A battery-driven robot platform has cross walls that carry its wheels' load into two lengthwise beams. Design the wall; 48 are needed a year.

Datum: the floor (z = 0) and the platform's centre line (x = 0).

- Beams: 120 wide, with corners rounded to a radius of 16, centred at x = ±300, from z = 650 to 850. They are lowered in from above.
- Wheel shelves are welded to the wall at x = ±660 to ±920, z = 452 to 473. Each brings up to 14 kN upward, from a wheel at x = ±1,050.
- Floor plate: welded on at z = 105 to 113.
- Side rails: inner faces at x = ±1,153, z = 850 to 895.
- Deck: underside at z = 895, held by M6 screws at x = ±500 and ±1,000.
- Skirts: inner faces at x = ±1,136 below z = 250.
- Cables cross at x = -750 to -680, z = 730 to 805; at x = ±505, z = 740; at x = 580, z = 730 (38 mm thick); and within x = ±300, z = 280 to 545.

The wall is one flat profile with many openings, so it is laser cut from 12 mm S355. It stands from z = 105 to the deck's underside. The top edge is thick enough for the deck's M6 threads, which are drilled into it.

The beams drop into two notches that are open at the top and have 3 mm of play a side, so that a long beam enters all its walls at once.

Two side windows of 610 × 300 and a middle one of 660 × 400 pass the cables. Their corners have a radius of 60 to keep stress down. The shelves' weld lines stay on solid plate.

With both wheels loaded, the middle carries 14 × 0.75 = 10.5 kN m. The weakest place is under a notch, where two bands 65 and 80 high remain, 472 apart between centres. They take ±22 kN, or 29 MPa in the smaller one before local bending.

The foot steps in to x = ±1,133 and clears the skirts.

The model, in build123d:

```python
"""Bulkhead. It is drawn lying flat: Y is the height above the floor, and Z runs through the plate's thickness."""

import math
from collections import namedtuple
from build123d import *

SIDE = 1200
DECK = 900
DECK_T = 5
SKIN_LOW = 250
SILL_LOW = 105
SKIRT_BACK = 60
BULKHEAD_T = 12
BULKHEAD_X = 1153
RAIL = 45
BEAM_X = 300
BEAM = (120, 200)
X, Y, Z = Vector(1, 0, 0), Vector(0, 1, 0), Vector(0, 0, 1)
PITCH = {3: 0.5, 4: 0.7, 5: 0.8, 6: 1, 8: 1.25, 10: 1.5, 12: 1.75, 14: 2, 16: 2, 20: 2.5, 24: 3}
ADD, CUT = Mode.ADD, Mode.SUBTRACT


def at(origin, normal=Z):
    """The plane through a point, square to a direction."""
    normal = Vector(normal).normalized()
    return Plane(Vector(origin), x_dir=Y if abs(normal.X) > 0.999 else X - normal * normal.X, z_dir=normal)


def outline(points):
    """A closed sketch through (u, v) corners; a third number rounds the corner, or chamfers it if negative."""
    corners, runs = [Vector(p[0], p[1]) for p in points], []
    for k, (point, corner) in enumerate(zip(points, corners)):
        size = point[2] if len(point) > 2 else 0
        back, on = (corners[k - 1] - corner).normalized(), (corners[(k + 1) % len(corners)] - corner).normalized()
        half = math.radians(back.get_angle(on)) / 2
        leg = size / math.tan(half) if size > 0 else -size
        crown = [corner + (back + on).normalized() * (size / math.sin(half) - size)] if size > 0 else []
        runs.append([corner + back * leg, *crown, corner + on * leg])
    edges = []
    for run, following in zip(runs, runs[1:] + runs[:1]):
        if (run[0] - run[-1]).length > 1e-6:
            edges.append(Edge.make_three_point_arc(*run) if len(run) == 3 else Edge.make_line(*run))
        if (run[-1] - following[0]).length > 1e-6:
            edges.append(Edge.make_line(run[-1], following[0]))
    return Face(Wire(edges))


def oblong(u0, u1, v0, v1, r=0):
    return outline([(u0, v0, r), (u1, v0, r), (u1, v1, r), (u0, v1, r)])


def slab(sketch, start, end, plane=Plane.XY, mode=ADD):
    """Extrudes a sketch between two heights above a plane."""
    extrude(plane.offset(start) * sketch, amount=end - start, dir=plane.z_dir, mode=mode)


def both(value):
    return -value, value


Cut = namedtuple("Cut", "kind points out d depth lead", defaults=[0])


def tapped(points, out, m, depth, through=False):
    return Cut("tap through" if through else "tap", [Vector(p) for p in points], out, m, depth)


def cutter(cut):
    r, deep = cut.d / 2, -cut.depth
    profile = [(0, 0), (r + cut.lead, 0), *([(r, -cut.lead)] if cut.lead else []), (r, deep)]
    if cut.kind == "tap":
        core, deep = r - PITCH[cut.d] / 2, deep - 2 * PITCH[cut.d]
        profile += [(core, -cut.depth), (core, deep)]
    if cut.kind == "ream":
        core, deep = r - 0.2, deep - 2
        profile += [(core, -cut.depth), (core, deep)]
    return Solid.revolve(Plane.XZ * outline(profile + [(0, deep)]), 360, Axis.Z)


def machine(cuts):
    """Takes the cuts out of the part in hand."""
    for cut in cuts:
        tool = cutter(cut)
        add([tool.moved(at(point, cut.out).location) for point in cut.points], mode=CUT)


RAIL_TOP = DECK - DECK_T
RAIL_LOW = RAIL_TOP - RAIL
SKIRT_X = SIDE - SKIRT_BACK
DECK_SCREW_X = (-1000, -500, 500, 1000)
BULKHEAD_CUTS = [tapped([(x, RAIL_TOP, BULKHEAD_T / 2) for x in DECK_SCREW_X], Y, 6, 12)]
BEAM_PLAY = 3  # a side; the beams drop into open notches

half = [(SKIRT_X - 7, SILL_LOW), (SKIRT_X - 7, SKIN_LOW + 2), (BULKHEAD_X, SKIN_LOW + 22), (BULKHEAD_X, RAIL_TOP)]
with BuildPart() as bulkhead:
    slab(outline(half + [(-u, v) for u, v in half[::-1]]), 0, BULKHEAD_T)
    for s in both(1):
        slab(oblong(*[s * BEAM_X + side for side in both(BEAM[0] / 2 + BEAM_PLAY)], RAIL_LOW - BEAM[1], RAIL_TOP + 20, 12), 0, BULKHEAD_T, mode=CUT)
        slab(oblong(s * 460, s * 1070, 520, 820, 60), 0, BULKHEAD_T, mode=CUT)
    slab(oblong(-330, 330, 170, 570, 60), 0, BULKHEAD_T, mode=CUT)
    machine(BULKHEAD_CUTS)

result = bulkhead.part
```
